We need a lid for the underside of a servo case, 100,000 a year, that an assembler can fit either way round. Datum: middle of its underside, z up, x lengthwise, mm.

- Sleeve above: 40.2 × 20, end face at z = 5.6. Its recess, 38.2 × 17.9, R1.25, has its floor at z = 6.4, where you bear.
- A 0.6 cord ring in that joint is squeezed to 0.45.
- Four 1.6 screws at (±17.55, ±7.4) clamp the case from below. Heads are 4 across and 1.4 high and mustn't stand out. An O-ring, 1.6 × 0.5, seals each shank.
- Circuit board: underside at z = 8.3, wants support near x = 0.
- Lead grommet at one end: flange 7.2 wide, x = 17.65 to 18.75, from z = 5.5 up. Its tongue, 3.5 high, reaches in to x = 14.5 and must be clamped to 3.0 against the board.
- Motor at x = −10.7: back at z = 5.5, boss down to 4.7, tags to 3.5, wires along the floor.

The host's opening is 41.2 × 21. Expect splashes.

To fit either way round, the cover is the same at both ends, so both have a saddle and a gap in the lip although only one end meets the grommet. It is moulded in PA6-GF30 in a plain two-plate tool.

The outside is 40.6 × 20.4 × 5.5 mm. Only the lip bears, at z = 6.4; the rim stays 0.1 mm off the sleeve. A 0.35 mm groove plus that seam squeezes the cord to 0.45 mm.

Corner recesses 5 × 5 mm and 1.45 mm deep take the 1.4 mm heads. Above each is a 2.4 mm ring seat, and a 4.4 mm tube carries the screw's clamp force up to the lip.

The saddles stand to z = 5.3. That leaves 3.0 mm below the board for the tongue and still clears the motor's back by 0.2 mm. Two props end 0.1 mm under the board, so they support it without lifting it. The floor is 1.5 mm thick, which leaves 2 mm under the motor's tags.

The part in CadQuery (millimetres):

```python
"""Bottom cover. Origin: the middle of its underside."""

import math

import cadquery as cq

UP = (True, True, False)
DRAFT = 0.6  # degrees, on moulded walls
SMALL_LEAD_IN = 0.1  # on the lip's top edge
BLEND = 0.4  # inside corners of the mouldings
CASE_L = 40.6
CASE_W = 20.4
BOTTOM_H = 5.5
SEAM = 0.1  # between the cover's rim and the sleeve
SLEEVE_Z = BOTTOM_H + SEAM
SCREW_X, SCREW_Y = 17.55, 7.4
SCREW_CLEAR = 1.7
SPIGOT_L, SPIGOT_W, SPIGOT_R = 38.1, 17.8, 1.2  # the lip, which enters the sleeve's recess
GLAND_W, GLAND_H = 0.8, 0.45  # the stretched cord is squeezed by 24% and fills 76%
GROOVE_H = GLAND_H - SEAM
LIP_SINK = 0.8
BOTTOM_R, BOTTOM_EDGE, BOTTOM_WALL, FLOOR = 0.9, 0.3, 2.2, 1.5
CORNER, CORNER_H, CORNER_R, CORNER_WALL = 5, 1.45, 1.2, 1.2  # recesses for the screw heads
SCREW_RING_SEAT_D = 2.4
SCREW_RING_SEAT_H = 0.7
TUBE_D = 4.4  # round each screw
PROP_L, PROP_W, PROP_GAP = 1.8, 1.2, 0.1  # two props under the board
SADDLE_X, SADDLE_T, SADDLE_W, SADDLE_H = 15.8, 2, 9.2, 5.3  # clamps the grommet's tongue against the board
BOARD_Z = 8.3
FLANGE_W = 7.2


def at_height(z):
    return cq.Workplane("XY", origin=(0, 0, z))


def screw_places(z=0):
    return at_height(z).rarray(2 * SCREW_X, 2 * SCREW_Y, 2, 2)


def rounded_rect(length, width, radius):
    return cq.Sketch().rect(length, width).vertices().fillet(radius)


def spigot_outline(grow=0.0):
    return rounded_rect(SPIGOT_L + 2 * grow, SPIGOT_W + 2 * grow, SPIGOT_R + grow)


def corner_blocks(size, height, radius):
    return (
        cq.Workplane("XY")
        .rarray(CASE_L, CASE_W, 2, 2)
        .rect(2 * size, 2 * size)
        .extrude(height)
        .edges("|Z")
        .fillet(radius)
    )


lip_top, room_l, room_w = SLEEVE_Z + LIP_SINK, CASE_L - 2 * BOTTOM_WALL, CASE_W - 2 * BOTTOM_WALL
room_h = lip_top - FLOOR
spread = room_h * math.tan(math.radians(DRAFT))  # of the drafted walls, at the floor

tubes = screw_places(FLOOR).circle(TUBE_D / 2 + spread).extrude(room_h, taper=DRAFT)
prop_roots = (
    at_height(FLOOR)
    .rarray(1, room_w, 1, 2)
    .rect(PROP_L + 2 * spread, 2 * (PROP_W + spread))
    .extrude(room_h, taper=DRAFT)
)
room = (
    at_height(lip_top)
    .rect(room_l, room_w)
    .extrude(-room_h, taper=DRAFT)
    .cut(tubes)
    .cut(prop_roots)
    .cut(corner_blocks(CORNER + CORNER_WALL, CORNER_H + FLOOR, CORNER_R + CORNER_WALL))
    .faces("<Z")
    .edges()
    .fillet(BLEND)
)

cover = (
    at_height(BOTTOM_H)
    .placeSketch(rounded_rect(CASE_L, CASE_W, BOTTOM_R))
    .extrude(-BOTTOM_H, taper=DRAFT)
    .faces("<Z")
    .edges()
    .fillet(BOTTOM_EDGE)
    .cut(corner_blocks(CORNER, CORNER_H, CORNER_R))
)

# groove for the case ring, and the lip that bears on the floor of the sleeve's recess
groove_z = BOTTOM_H - GROOVE_H
cover = (
    cover.cut(at_height(groove_z).placeSketch(spigot_outline(GLAND_W)).extrude(GROOVE_H))
    .union(at_height(groove_z).placeSketch(spigot_outline()).extrude(lip_top - groove_z))
    .faces(">Z")
    .edges()
    .chamfer(SMALL_LEAD_IN)
    .cut(room)
)

# props for the board; a saddle and a gap in the lip for the grommet, at both ends
props = (
    at_height(lip_top)
    .rarray(1, room_w - PROP_W, 1, 2)
    .box(PROP_L, PROP_W, BOARD_Z - PROP_GAP - lip_top, centered=UP)
)
saddle = (
    at_height(FLOOR)
    .placeSketch(rounded_rect(SADDLE_T, SADDLE_W, BLEND))
    .extrude(SADDLE_H - FLOOR, taper=DRAFT)
)
gaps = (
    at_height(BOTTOM_H)
    .rarray(CASE_L, 1, 2, 1)
    .box(3 * BOTTOM_WALL, FLANGE_W + 0.2, lip_top, centered=UP)
)
cover = (
    cover.union(props)
    .union(saddle.translate((SADDLE_X, 0, 0)))
    .union(saddle.translate((-SADDLE_X, 0, 0)))
    .cut(gaps)
    .cut(screw_places().circle(SCREW_RING_SEAT_D / 2).extrude(CORNER_H + SCREW_RING_SEAT_H))
    .cut(screw_places().circle(SCREW_CLEAR / 2).extrude(lip_top))
)

result = cover
```
